Twelve M8 screws of class 12.9 clamp a robot's cast aluminium arm to the elbow gearbox. Friction in that joint carries up to 1,029 N m, so the preload must last. Design what goes between the screw heads and the casting.

- Screws: on a 76 mm circle, evenly spaced, 27 kN each; heads 13 mm across.
- Clearance holes in the casting: 9 mm.
- The heads sit on the floor of a round well, 94 mm across and 30 deep.
- A grease plug with a 14 mm head stands in the middle and must stay accessible.
- Mean pressure on the A356 casting: under 150 MPa.
- Yearly need: 400 sets.

A bare M8 head bears on π/4 × (13² − 9²) = 69 mm². At 27 kN that is 390 MPa, which would sink into cast aluminium and lose the preload. Separate washers would spread the load, but twelve loose pieces in a deep well are easy to drop. One ring serves all twelve screws.

The ring is 92 mm outside and 60 inside, with twelve 9 mm holes. If its whole face bears, it offers about 3,060 mm², so 324 kN gives 106 MPa on the casting. Every hole keeps 3.5 mm of metal to both edges. The outside clears the well by 1 mm, and the 60 mm bore leaves the grease plug free.

It is laser-cut from 4 mm wear plate of 450 HB. That takes 390 MPa under the heads without denting, and comes hard from the mill, so the ring needs no heat treatment that could warp it.

The part in CadQuery (millimetres):

```python
"""Elbow washer ring."""

import cadquery as cq

CLEAR = {3: 3.4, 4: 4.5, 5: 5.5, 6: 6.6, 8: 9, 10: 11, 12: 13.5}

out_pcd, out_screw = 76, 8
CARRIER_SCREWS = 12
WASHER_RING_T, WASHER_RING_WEB = 4, 3.5  # hard rings spread the load of the carriers' screws over the aluminium

hole = CLEAR[out_screw]
bore = out_pcd - 2 * out_screw
d = out_pcd + hole + 2 * WASHER_RING_WEB

result = (
    cq.Workplane("XY")
    .circle(d / 2)
    .circle(bore / 2)
    .polarArray(out_pcd / 2, 0, 360, CARRIER_SCREWS)
    .circle(hole / 2)
    .extrude(WASHER_RING_T)
)
```
